Close the bottom of a wall-hung control cabinet, 300 mm wide and 400 mm high, in a welding shop. The part sits between two 1.5 mm side walls, against a back of the same sheet. Depths are from the cabinet's back, sideways positions from its middle, seen from the front. The side walls turn inward at 130 mm deep, run in 20 mm, then turn forward into a sealing rim that ends at 144 mm; the part must carry this rim across the bottom. In the bottom 20 mm the walls' own rim is cut away, and their inward run stops 133 mm from the middle. Two M20 cable glands sit 18 mm left at 95 mm deep and 62 mm left at 90 mm. A snap-in fan needs a 68 mm square opening, 55 mm right at 65 mm. An M6 earth stud goes 120 mm right at 70 mm. Forty cabinets are built each year.

The side walls already have the rim's profile, so the floor repeats it: a flat panel, a 20 mm lip folded up at 130 mm, and a gutter folded forward to 144 mm. Two bends in 1.52 mm DC01 do it. The folds also stiffen the front edge, where the door presses.

The panel is 297 mm wide and fits between the walls. Lip and gutter are cut shorter, to 266 and 257 mm, so that they meet the side walls' own lip and gutter instead of overlapping them. The seams are welded, and the rim becomes continuous. The weld must also fill the bend reliefs, which are drawn open: at each front corner a slot of 1.5 x 2.5 mm in the panel and a hole of 5 x 3 mm beside the gutter. Left open, they let dust in past the door's seal.

All openings are cut with the blank: two of 20.5 mm for the glands, the 68 mm square for the fan, and 6 mm for the earth stud, which is pressed in.

At 40 a year, a laser and a press brake need no tool of their own. Powder coating follows welding, so the seams are covered too.

The model, in CadQuery:

```python
"""Cabinet floor."""

import cadquery as cq

CAB_W = 300
CAB_H = 400
BODY_D = 130
SHEET, SHEET_R, LIP, GUTTER, RELIEF = 1.52, 1.6, 20, 144, 1.5
BEND = SHEET + SHEET_R
OPEN_X, OPEN_Y = CAB_W / 2 - LIP, CAB_H / 2 - LIP
LIP_END = OPEN_X + BEND
GLAND_HOLE = 20.5
FILTER_HOLE = 68
FAN_AT = (55, 65)
MAINS_AT = (-18, 95)
MOTOR_AT = (-62, 90)
EARTH_AT = (120, 70)

END_W, END_LIP, END_GUTTER = CAB_W - 2 * SHEET, 2 * LIP_END - 0.4, 2 * (OPEN_X - SHEET) - 0.4
FLOOR_HOLES = [(-x, z, d) for x, z, d in ((*MAINS_AT, GLAND_HOLE), (*MOTOR_AT, GLAND_HOLE), (*EARTH_AT, 6))]    # it is fitted upside down
FLOOR_VENTS = [(-FAN_AT[0], FAN_AT[1])]

top = cq.Workplane("XZ", origin=(0, CAB_H / 2, 0))

# The section of the sheet, bent with inside radius SHEET_R
end = (
    cq.Workplane("YZ")
    .moveTo(CAB_H / 2, SHEET)
    .vLineTo(BODY_D - BEND)
    .tangentArcPoint((CAB_H / 2 - BEND, BODY_D), relative=False)
    .hLineTo(OPEN_Y + SHEET_R)
    .tangentArcPoint((OPEN_Y, BODY_D + SHEET_R), relative=False)
    .vLineTo(GUTTER)
    .hLineTo(OPEN_Y - SHEET)
    .vLineTo(BODY_D + SHEET_R)
    .tangentArcPoint((OPEN_Y + SHEET_R, BODY_D - SHEET), relative=False)
    .hLineTo(CAB_H / 2 - BEND)
    .tangentArcPoint((CAB_H / 2 - SHEET, BODY_D - BEND), relative=False)
    .vLineTo(SHEET)
    .close()
    .extrude(END_LIP / 2, both=True)
)

# The gutter is narrower than the lip
end = end.cut(
    cq.Workplane("XY", origin=(0, OPEN_Y - LIP + BEND, GUTTER))
    .rarray(END_GUTTER + LIP, 1, 2, 1)
    .rect(LIP, 2 * LIP)
    .extrude(-LIP)
)

# The flat sheet, with an ear on each side of the lip
front, ear = BODY_D - SHEET - 0.1, END_LIP / 2 + RELIEF
notch = BODY_D - BEND - 1
plate = (
    cq.Workplane("XZ", origin=(0, CAB_H / 2, 0))
    .polyline([
        (-END_W / 2, SHEET), (END_W / 2, SHEET), (END_W / 2, front), (ear, front),
        (ear, notch), (-ear, notch), (-ear, front), (-END_W / 2, front),
    ])
    .close()
    .extrude(SHEET)
    .edges("|Y").edges("<X or >X")
    .fillet(SHEET_R + 0.4)
)
end = end.union(plate)

for x, z, d in FLOOR_HOLES:
    end = end.copyWorkplane(top).moveTo(x, z).circle(d / 2).cutBlind(SHEET + 1)
end = end.copyWorkplane(top).pushPoints(FLOOR_VENTS).rect(FILTER_HOLE, FILTER_HOLE).cutBlind(SHEET + 1)

result = end
```
